Between the two tray stacks of a loading machine is a gap that holds an air cylinder and its leads, and it needs a cover on top. The cover rests on the upper edges of two upright plates, each 10 mm thick, with centres 68 mm apart; each has two M3 threads in its edge, 80 mm either side of the middle. Side walls 200 mm apart rise 3 mm above this seat, and a strip on each wall begins level with the outer face of the second plate. Trays slide past both outer faces, and operators set down up to seven full trays, about 11 N, on top, so nothing may stand proud. Yearly need: 120.

A flat plate does this job. I cut it by laser from 3 mm 5052-H32 sheet, which brings its top level with the side walls. It is tumbled to take off the sharp edges and then anodised.

It measures 77.7 x 199.4 mm. That leaves 0.3 mm to each wall and to the strips, while the other end finishes flush with its plate, so no edge reaches into a tray's path. The corners are rounded to 2 mm.

Four countersunk M3 holes sit over the threads, 68 x 160 mm apart. Their cones are about 1.7 mm deep, which 3 mm sheet takes with 1.3 mm to spare; 1.5 mm sheet would leave the heads proud. The load of 11 N is trivial over so short a span.

CAD program (CadQuery, mm):

```python
"""Lid. The origin is the middle of the machine's table top: the lid's seat lies at z = 312, and the centres of the two plates under it at x = 93.5 and 161.5."""

import cadquery as cq

SIDES = (-1, 1)
CLEAR = {2: 2.4, 2.5: 2.9, 3: 3.4, 4: 4.5, 5: 5.5, 6: 6.6, 8: 9.0, 12: 13.5}
INSIDE = 200
BAYS, BAY_HALF = (-17.5, 272.5), 111  # output, supply
CROSS_X = [bay + side * BAY_HALF for bay in BAYS for side in SIDES]
CROSS_T = 10
CROSS_Z = (155, 312)
LID_T, LID_SCREW_Y = 3, 80
LID_SPOTS = [(x, side * LID_SCREW_Y) for x in CROSS_X[1:3] for side in SIDES]

x0, x1 = CROSS_X[1] - CROSS_T / 2, CROSS_X[2] + CROSS_T / 2 - 0.3

lid = (
    cq.Workplane("XY", origin=(x0, 0, CROSS_Z[1]))
    .box(x1 - x0, INSIDE - 2 * 0.3, LID_T, centered=(False, True, False))
    .edges("|Z")
    .fillet(2)
    .faces(">Z")
    .workplane(origin=(0, 0, 0))
    .pushPoints(LID_SPOTS)
    .cskHole(CLEAR[3], 2 * 1.12 * 3, 90)
)

result = lid
```
